This part ends a drone's front arm: motor below, antenna post above, electronics dry inside (IP55).

Datum: motor axis, z = 0 on the motor's top face, x outward.
- Arm: tube of 28 mm, axis through z = 18, falling 13° outward. It ends 22 mm inboard, with notches at top and bottom, 2.05 mm wide, 3.5 mm deep.
- Cooling plate: lands at z = 4.4 round four M3 screws from below at x ±11.1, y ±14.2. Edge foam, 2 mm, is squeezed to 1.4. A lip on each side, up to z = 5.5, places the housing: its inner face is at y = ±21.5 at x = 19 and at y = ±19.5 at x = -17.
- Circuit board: 69 x 34 mm, underside at z = 5.6, screwed at (0, ±13.5) and (29, ±11). Capacitors reach z = 35 within 12 mm of (20.5, 0).
- Post: foot 31 mm, bore 27.8 mm, at x = 21, z = 45, with an antenna lead.
- Lamp window: 12 x 17 x 2 mm, outer face at x = 40.5, centred on z = 17.

Thrust is 75 N upward, torque 2.65 N m. 200 a year.

A slanting tube socket, a domed room and screw posts inside would need a mould with several slides. At 200 a year I print it in PA12 powder and paint it.

The walls are about 2.2 mm thick and follow the board's egg-shaped outline, then rise to a dome over the capacitors, whose sides are thicker, 4 to 6 mm, and up to about 10 mm toward the arm. The foot spreads by 1.2 mm, but only 0.2 mm under the lamp, to give the foam a wider seat.

A collar of 37 mm grips the arm over 30 mm. At its middle the thrust gives 75 N x 36 mm = 2.7 N m. Glue goes in through four ports, a 2.4 mm slit with an M3 screw clamps the mouth, and two 1.7 mm ribs in the tube's notches hold the motor's angle to about 1°. The print is true to about ±0.2 mm, so ribs with only 0.05 mm of play in the notches and a bore with 0.2 mm on the tube might jam. The ribs therefore have 0.35 mm of play and the bore, kept free of paint, 0.4 mm, which leaves 0.15 and 0.2 mm in the tightest print. In the loosest, 0.55 and 0.6 mm let the motor turn or tilt by about 1°, so a jig holds the housing true to the arm until the glue has set. To grip the tube there, the slit must close by 0.6 mm x 3.14 = 1.9 mm, which its width allows.

Motor and cooling plate hang on four M3 inserts in 7.5 mm posts, which stand on the lands, so the foam carries no thrust. The board's four posts take 2.2 mm tapping screws.

On top, a 27.2 mm spigot centres the post, with a 6 mm hole for the lead. The window is bonded in a 2 mm recess.

CAD program (CadQuery, mm):

```python
"""Front housing."""

import math
import cadquery as cq

DROOP, CANT = 9, 4  # the arms fall outward, the motors lean inward
ARM_TUBE = 28
TUBE_PLAY = 0.4  # the bore's play on the tube, of which the print may take 0.2
KEY_D = 1.7  # the ribs slide into notches of 2.05 even when they print 0.2 too wide
KEY_H = 3
MOTOR_D = 80
MOUNT_R, MOUNT_ANGLE = 18, 52
MOUNTS = [(sx * MOUNT_R * math.cos(math.radians(MOUNT_ANGLE)), sy * MOUNT_R * math.sin(math.radians(MOUNT_ANGLE))) for sx in (1, -1) for sy in (1, -1)]
TUBE_Z, TUBE_END, COLLAR_D, COLLAR_END = 18, -22, 37, -52
HOUSING_HALF, HOUSING_IN, HOUSING_SIDE, HOUSING_H, HOUSING_WALL = 20, -35, 29, 45, 2.2
FRONT_POST = (21, 31)
POST_WALL = 1.6
CLAMP_AT, PORT_X, PORT_ANGLES, HOUSING_SEAM = (-45, -20.5), -43, (58, -58, 98, -98), -4
PLUG_SCREW_L, PLUG_SCREW_GAP = 4, 0.6  # the tubes' glue is injected through ports; the screws that shut them seat on their heads, short of the carbon
LAMP_W, LAMP_H, LAMP_Z, LAMP_X, LENS_T = 12, 17, 17, 40.5, 2
ESC_Z = 5.6
ESC_IN = -17
PCB_T = 1.6
ESC_SCREWS = ((0, -13.5), (0, 13.5), (29, -11), (29, 11))
FOOT_Z = 4.4
FOOT_LIP = 1.2


def sin(a):
    return math.sin(math.radians(a))


def cos(a):
    return math.cos(math.radians(a))


def facing(at, way, x=(1, 0, 0)):
    """A place whose z axis points that way."""
    return cq.Location(cq.Plane(at, x, way))


def rod(d, z0, z1, at=cq.Location()):
    return cq.Workplane(cq.Plane(at)).workplane(offset=z0).circle(d / 2).extrude(z1 - z0)


def slab(x0, x1, y0, y1, z0, z1, at=cq.Location()):
    corner = cq.Location((min(x0, x1), min(y0, y1), min(z0, z1)))
    return cq.Workplane(cq.Plane(at * corner)).box(abs(x1 - x0), abs(y1 - y0), abs(z1 - z0), centered=False)


def pad(w, h, z0, z1, r, at):
    """A block with rounded corners, from z0 to z1."""
    block = cq.Workplane("XY", origin=(0, 0, z0)).rect(w, h).extrude(z1 - z0).edges("|Z").fillet(r)
    return cq.Workplane(obj=block.val().moved(at))


def spun(profile, at=cq.Location()):
    """A profile of (diameter, z) turned about z."""
    upright = cq.Plane(at * cq.Location((0, 0, 0), (1, 0, 0), 90))
    return cq.Workplane(upright).polyline([(d / 2, z) for d, z in profile]).close().revolve(360, (0, 0, 0), (0, 1, 0))


def insert_hole(d, length, at):
    """The hole for a heat-set insert and its screw's tip, down from the place."""
    return spun([(0, 0), (d + 1, 0), (d + 1, -length), (d + 0.2, -length), (d + 0.2, -length - 3), (0, -length - 3)], at)


def drilled(d, depth, at):
    """A blind hole with its drill point, down from the place."""
    return spun([(0, 0), (d, 0), (d, -depth), (0, -depth - 0.18 * d)], at)


ALONG_X = facing((0, 0, 0), (1, 0, 0), (0, 1, 0))  # its x and y are y and z
SIDES = (1, -1)
TUBE = cq.Location((0, 0, TUBE_Z), (0, 1, 0), DROOP + CANT)
COLLAR_PORTS = [
    TUBE * cq.Location((PORT_X, 0, 0), (1, 0, 0), a) * cq.Location((0, 0, ARM_TUBE / 2 + PLUG_SCREW_GAP + PLUG_SCREW_L))
    for a in PORT_ANGLES
]
CLAMP_SCREW = TUBE * facing((CLAMP_AT[0], 0, CLAMP_AT[1]), (0, -1, 0))
LAMP = facing((LAMP_X, 0, LAMP_Z), (1, 0, 0), (0, 1, 0))


def egg(x0, r0, x1, r1, z):
    """The outline round two circles on the x axis."""
    a = math.degrees(math.asin((r1 - r0) / (x1 - x0)))
    ends = [(x - r * sin(a), s * r * cos(a)) for x, r in ((x0, r0), (x1, r1)) for s in SIDES]
    return (
        cq.Workplane("XY", origin=(0, 0, z))
        .moveTo(*ends[0])
        .threePointArc((x0 - r0, 0), ends[1])
        .lineTo(*ends[3])
        .threePointArc((x1 + r1, 0), ends[2])
        .close()
    )


def footprint(z):
    """The housing's foot."""
    return egg(ESC_IN, ESC_IN - HOUSING_IN + FOOT_LIP, MOTOR_D / 2 - HOUSING_HALF - 1, HOUSING_HALF + FOOT_LIP, z)


def housing_room(z):
    return egg(ESC_IN, ESC_IN - HOUSING_IN - HOUSING_WALL, MOTOR_D / 2 - HOUSING_HALF, HOUSING_HALF - HOUSING_WALL, z)


x, foot = FRONT_POST
end, r = MOTOR_D / 2 - HOUSING_HALF, foot / 2 + 0.5
along = TUBE * ALONG_X
shoulder = [
    egg(HOUSING_IN + 18, 18, end, HOUSING_HALF, HOUSING_SIDE),
    egg(-15, 16.8, end, max(r - 1.2, 19.8), 33),
    egg(-7, 14.5, (x + end) / 2, max(r - 0.6, 18.9), 36.5),
    egg(x - 14, r - 4.5, x, max(r, 17.3), 39.5),
    egg(x - 4.5, r - 1.5, x, r + 0.2, 42.3),
    egg(x - 0.6, r - 0.3, x, r, HOUSING_H),
]

# body and collar
housing = shoulder[0].extrude(FOOT_Z - HOUSING_SIDE).union(cq.Solid.makeLoft([outline.val() for outline in shoulder]))
collar = spun([(0, COLLAR_END), (COLLAR_D - 3, COLLAR_END), (COLLAR_D, COLLAR_END + 1.5), (COLLAR_D, -30), (COLLAR_D - 2, 2), (0, 2)], along)
housing = housing.union(collar.intersect(slab(-70, 10, -25, 25, FOOT_Z, 60)))

# seam groove
core = (
    housing.intersect(slab(HOUSING_SEAM - 2, HOUSING_SEAM + 2, -30, 30, 0, 60))
    .translate((-HOUSING_SEAM, 0, -TUBE_Z))
    .val()
    .scale(0.98)
    .translate(cq.Vector(HOUSING_SEAM, 0, TUBE_Z))
)
housing = housing.cut(slab(HOUSING_SEAM - 0.3, HOUSING_SEAM + 0.3, -30, 30, HOUSING_SIDE - 4, 60).cut(cq.Workplane(obj=core)))

# port bosses, foot, clamp and lamp pads, post spigot
for at in COLLAR_PORTS:
    housing = housing.union(rod(8, -2.5, 1, at))
housing = (
    housing.union(footprint(FOOT_Z).extrude(1.6))
    .union(pad(10, 14, -8, 8, 3, TUBE * facing((CLAMP_AT[0], 0, CLAMP_AT[1] + 2.5), (0, -1, 0), (1, 0, 0))))
    .union(pad(LAMP_W + 3, LAMP_H + 3, -5, 0, 2, LAMP))
    .union(rod(foot - 2 * POST_WALL - 0.6, HOUSING_H, HOUSING_H + 3, cq.Location((x, 0, 0))))
)

# room and tube bore
socket = rod(ARM_TUBE + 5, COLLAR_END, TUBE_END + 2, along).cut(slab(-60, 0, -30, 30, -5, ESC_Z + PCB_T + 0.6))
room = housing_room(-1).extrude(HOUSING_SIDE + 1).cut(socket)
dome = spun(
    [(0, HOUSING_SIDE - 1), (30, HOUSING_SIDE - 1), (24, HOUSING_H - 2), (6, HOUSING_H - 2), (6, HOUSING_H + 4), (0, HOUSING_H + 4)],
    cq.Location(((x + end) / 2, 0, 0)),
)
bore = spun(
    [(0, COLLAR_END - 1), (ARM_TUBE + 2, COLLAR_END - 1), (ARM_TUBE + TUBE_PLAY, COLLAR_END + 0.6), (ARM_TUBE + TUBE_PLAY, TUBE_END),
     (ARM_TUBE - 3, TUBE_END), (ARM_TUBE - 3, 8), (0, 8)],
    along,
)
housing = housing.cut(room).cut(dome).cut(bore)

# mounting columns, ESC posts and the tube's ribs
for u, v in MOUNTS:
    housing = housing.union(rod(7.5, FOOT_Z, HOUSING_SIDE + 0.5, cq.Location((u, v, 0))))
for u, v in ESC_SCREWS[:2]:
    housing = housing.union(slab(u - 2.8, u + 2.8, v * 0.82, v * 1.33, ESC_Z + PCB_T, ESC_Z + 11))
for u, v in ESC_SCREWS[2:]:
    esc_post = rod(5.4, ESC_Z + PCB_T, ESC_Z + 13, cq.Location((u, v, 0)))
    housing = housing.union(esc_post.union(rod(5, ESC_Z + PCB_T, ESC_Z + 13, cq.Location((u + 1.4, v * 1.16, 0)))))
for s in SIDES:
    housing = housing.union(slab(TUBE_END - KEY_H, TUBE_END + 1, -KEY_D / 2, KEY_D / 2, s * (ARM_TUBE / 2 - 1.5), s * (ARM_TUBE / 2 + 0.4), TUBE))

# screw holes
for u, v in MOUNTS:
    housing = housing.cut(insert_hole(3, 5, facing((u, v, FOOT_Z), (0, 0, -1))))
for u, v in ESC_SCREWS:
    housing = housing.cut(rod(1.7, ESC_Z, ESC_Z + 9, cq.Location((u, v, 0))))

# clamp slit and screw
housing = (
    housing.cut(slab(COLLAR_END - 1, CLAMP_AT[0] + 7, -1.2, 1.2, -30, -10, TUBE))
    .cut(rod(3.4, -3, 9, CLAMP_SCREW))
    .cut(rod(4, -8, -3, CLAMP_SCREW))
)

# glue ports
for at in COLLAR_PORTS:
    housing = housing.cut(spun([(0, -5.5), (4, -5.5), (4, 0), (6, 0), (6, 2), (0, 2)], at))
housing = housing.cut(drilled(3, 1, TUBE * cq.Location((PORT_X, 0, COLLAR_D / 2))))

# lamp
housing = (
    housing.cut(pad(LAMP_W + 0.3, LAMP_H + 0.3, -LENS_T, 1, 1.5, LAMP))
    .cut(pad(LAMP_W - 4, LAMP_H - 4, -7, 0, 1, LAMP))
    .cut(rod(1.6, -1.2, 1, LAMP * cq.Location((0, LAMP_H / 2 + 3, 0))))
)

result = housing
```
